A lift's ball screw turns in a pair of angular contact bearings, 12 x 28 x 8, and something must hold their outer rings down. Take the top face of the upper bearing as z = 0. The bearings sit in a cup with a Ø58 flange whose face is at −0.2; four M4 threads lie below it on Ø47. The outer ring's flat face runs from Ø23 to Ø28. The inner ring, up to Ø17.1, turns, and so does the Ø16 screw above it. Where the carriage meets its lower buffer, the heads of the ball nut's screws are down at z = +10, and at +7 when the buffer is crushed to half its 6 mm. The pull is upward: 930 N steady, and 4,200 N if the motor drives the carriage into its lower stop at peak force. Indoor air, greased. We build 300 a year.

The cap has to press on the outer ring alone and stay low. It is a flat ring turned from 304 bar, which needs no coating: Ø58 to match the cup, bore 24, 5 mm thick. The bore leaves most of the outer ring's face covered and the turning parts free. As the cup's face is 0.2 mm low, the screws clamp the bearing and not the cup.

The four M4 heads are countersunk, which keeps 5 mm clear under the ball nut's screws, and 2 mm when the buffer is crushed.

At 4,200 N each screw takes 1,050 N. The pull acts about 10.6 mm inside the screw circle and rolls the ring with 4,200 x 10.6/2π = 7,100 N mm. Through a countersunk hole, where about 42 mm³ of section modulus is left, that is 170 MPa, below the yield of 304 at about 205. The steady load gives 37 MPa.

As the ring bears on the bearing alone, it also carries the screws' whole tightening force. At 2 N m, usual for a stainless M4, that is about 2,500 N each and 400 MPa, which would bend the ring for good. So tighten them to 0.6 N m only, with threadlocker: about 750 N each, or 3,000 N in all, gives 120 MPa and still holds the bearings down against the steady 930 N. At 4,200 N the pull overcomes the screws' 3,000 N. The ring then carries the pull alone, so the 120 MPa does not add to the 170, but the bearings lift by about 0.02 mm until the pull ends.

The part in OpenSCAD (millimetres):

```openscad
// Bearing cap.

$fn = 96;

EDGE = 0.3;
CLEAR = 4.5;  // clearance hole for M4
eps = 0.01;

CAP_D = 58;
CAP_T = 5;
CAP_BOLTS = 47;  // bolt circle diameter
CAP_BOLT_COUNT = 4;

// Bearing 7001
BORE = 12;
OUTSIDE = 28;

// Diameter of a housing's shoulder that touches the outer ring only.
SHOULDER = OUTSIDE - round((OUTSIDE - BORE) * 0.28);


// Points evenly spaced on a bolt circle.
module bolt_circle(diameter, count) {
    for (k = [0 : count - 1])
        rotate([0, 0, 360 * k / count])
            translate([diameter / 2, 0, 0])
                children();
}


// Screw hole going down from z = 0, with a 90 degree head.
module countersink(size, depth, head = 2.24) {
    sink = (head - 1) * size / 2;
    translate([0, 0, -depth - eps])
        cylinder(d = CLEAR, h = depth + 2 * eps);
    translate([0, 0, -sink])
        cylinder(r1 = size / 2, r2 = head * size / 2 + eps, h = sink + eps);
}


// Turned ring with all four edges chamfered.
module tube(bore, outside, height, edge) {
    ri = bore / 2;
    ro = outside / 2;
    rotate_extrude()
        polygon([
            [ri + edge, 0], [ro - edge, 0],
            [ro, edge], [ro, height - edge],
            [ro - edge, height], [ri + edge, height],
            [ri, height - edge], [ri, edge]
        ]);
}


difference() {
    tube(SHOULDER, CAP_D, CAP_T, EDGE);
    translate([0, 0, CAP_T])
        bolt_circle(CAP_BOLTS, CAP_BOLT_COUNT)
            countersink(4, CAP_T);
}
```
